A 48 V traction battery sits in an open steel box inside a firefighting robot's dry hull, and needs a removable cover that keeps dropped tools and loose cables off its terminals. Measured from the middle of the box's underside, the box is 348 mm wide and 248 long outside, its walls end 190 up, and the contents reach 182; each of the two side walls, at 174 from the middle, has two captive M6 nuts, 90 ahead of and behind the middle and 172 up. The battery goes in and out with its cover on, through an opening in the hull's floor that is 368 wide and ends 132 ahead of the middle. The hull's ceiling is 231 up and its front wall 162 ahead of the middle, no cable passes through the cover, nothing rests on it, and 100 are needed a year.

The cover must clear the contents, reach the four nuts, pass the floor's opening and stay inside the hull. I laser-cut it from 3 mm S235 and fold four walls down from one blank, which needs no forming tool at 100 a year. The corners are welded shut.

The top lies 196 above the box's underside and the skirt ends at 160, so it overlaps the box by 30 and leaves 12 mm from the screw holes' centres to the edge. Inside, it has 0.5 mm a side across the screwed walls. Box and cover are both folded, each width can be 0.3 off, and their two coats of paint take about 0.1 a side. With only 0.1 a side the cover could thus be 0.6 too narrow to go on; with 0.5 it keeps 0.2 of play in all at worst. A slotted shim as thick as the gap found slides up behind the skirt at each screw, so that the screws pull metal to metal without bowing the skirt. The ends have 0.5 each for folding error. The top's inner face stands 3 mm above the box's rim, which keeps the rim out of the 3 mm bend radius. Four plain 7 mm holes take M6 screws. There are 35 mm left to the ceiling and 34 to the front wall. In the floor's opening 4.5 are left in front, and 3 a side beyond the screws' heads.

The part in FreeCAD (millimetres):

```python
"""Battery lid."""

import FreeCAD as App
import Part
from FreeCAD import Vector

SEAM_GAP = 0.15
BATTERY_BOX = (174, 124, 190)
BOX_T = 3
BATTERY_LID_SCREWS = [(-90, 172), (90, 172)]


def holes(d, x0, x1, at):
    """Cylinders along x, at points (y, z)."""
    return [Part.makeCylinder(d / 2, x1 - x0, Vector(x0, y, z), Vector(1, 0, 0)) for y, z in at]


def open_box(x, y, z, rim):
    """Folded sheet metal: a closed face at z, and four walls from it to the height of the rim."""
    t = BOX_T
    back = 2 * t  # outer radius of the bends; the inner radius is t
    seam = t + 2 * SEAM_GAP
    closed = Part.makeBox(2 * (x - back), 2 * (y - back), t, Vector(back - x, back - y, z - t))

    solids = []
    for angle, out, half in ((0, x, y), (90, y, x), (180, x, y), (270, y, x)):
        wall = Part.makeBox(t, 2 * (half - seam), z - back - rim, Vector(out - t, seam - half, rim))

        # each bend stops short of the corners by a relief of t
        a, b = back + t - half, half - back - t
        section = Part.Face(Part.makePolygon([
            Vector(out - back, a, z),
            Vector(out - back, b, z),
            Vector(out - back, b, z - t),
            Vector(out - back, a, z - t),
            Vector(out - back, a, z),
        ]))
        bend = section.revolve(Vector(out - back, 0, z - back), Vector(0, 1, 0), 90)

        solids += [s.rotated(Vector(0, 0, 0), Vector(0, 0, 1), angle) for s in (wall, bend)]
    return closed.multiFuse(solids).removeSplitter()


x, y, height = BATTERY_BOX
lid = open_box(x + BOX_T + 0.5, y + BOX_T + 0.5, height + 2 * BOX_T, height - 30)  # room for folding error and paint; shims fill it at the screws
lid = lid.cut(holes(7, -2 * x, 2 * x, BATTERY_LID_SCREWS))

result = lid
Part.show(result)
```
